On a folding spray drone, this member carries a motor out beyond the arm's hinge. Measure from its hinge end.

- The hinge's socket is 30.1 mm in bore and covers the first 38 mm, all of it bonded with epoxy. A 3.2 mm rivet enters from each side, level, at 32; the two hold the tube in place while the epoxy cures, and back it up.
- The motor pod's socket, also 30.1 in bore, runs from 236 to its floor at 278. Two M3 screws enter from each side, level, at 247.5 and 256.5. They thread into two aluminium nut bars, one on each side, which are glued inside the tube from 243 to its end and leave 19 mm between them.
- The rotor's axis is at 325 and pulls up with 120 N at most.
- Two 4.5 mm power wires and a 2 mm signal lead pass inside, with room to lie in waves.
- Hirers hit fences with it, and it must be cheap to replace: 1,800 a year.
- Fertiliser and pesticide mist.

The sockets settle the outside at 30 mm and the length at 278, so the wall is what I choose. Bending is worst where the tube leaves the hinge socket: 120 x (325 - 38) = 34 N m. A 30 x 1 tube has a section modulus of 639 mm³, which gives 54 MPa. 6061-T6 yields at about 275, and the rest is reserve for fences. The 28 mm bore leaves the wires plenty of room, and the 19 mm between the nut bars still lets all three pass side by side, 11 mm in all.

It is drawn tube, sawn and drilled in a jig, then anodised. A broken one is replaced from stock length. With the wires drawn out, its rivets are drilled out and the hinge half is warmed to about 150 °C, until the epoxy lets go. The new tube gets its own nut bars, and is bonded as well as riveted: rivets alone would let it work loose in the socket's 0.1 mm of play.

All holes go through level, at the tube's mid-height, where upward bending causes almost no stress. The rivet hole is 3.3 mm and the four screws' holes are 3.4.

The part in CadQuery (millimetres):

```python
"""Outer tube."""

import cadquery as cq

ROTOR_R = 702
TUBE_D = 30
TUBE_WALL = 1
M3_CLEAR = 3.4
FOLD_R = 367
FOLD_SEAT = 10
FOLD_RIVET_X = 42
RIVET_HOLE = 3.3
POD_SEAT = -47
POD_SCREWS_X = (-77.5, -68.5)

OUTER_TUBE_R = FOLD_R + FOLD_SEAT
OUTER_TUBE_L = ROTOR_R + POD_SEAT - OUTER_TUBE_R

tube = (
    cq.Workplane("YZ")
    .circle(TUBE_D / 2)
    .circle(TUBE_D / 2 - TUBE_WALL)
    .extrude(OUTER_TUBE_L)
)

side = cq.Workplane("XZ", origin=(0, -TUBE_D / 2, 0))
tube = (
    tube.copyWorkplane(side)
    .pushPoints([(FOLD_RIVET_X - FOLD_SEAT, 0)])
    .hole(RIVET_HOLE)
    .copyWorkplane(side)
    .pushPoints([(ROTOR_R + x - OUTER_TUBE_R, 0) for x in POD_SCREWS_X])
    .hole(M3_CLEAR)
)

result = tube
```
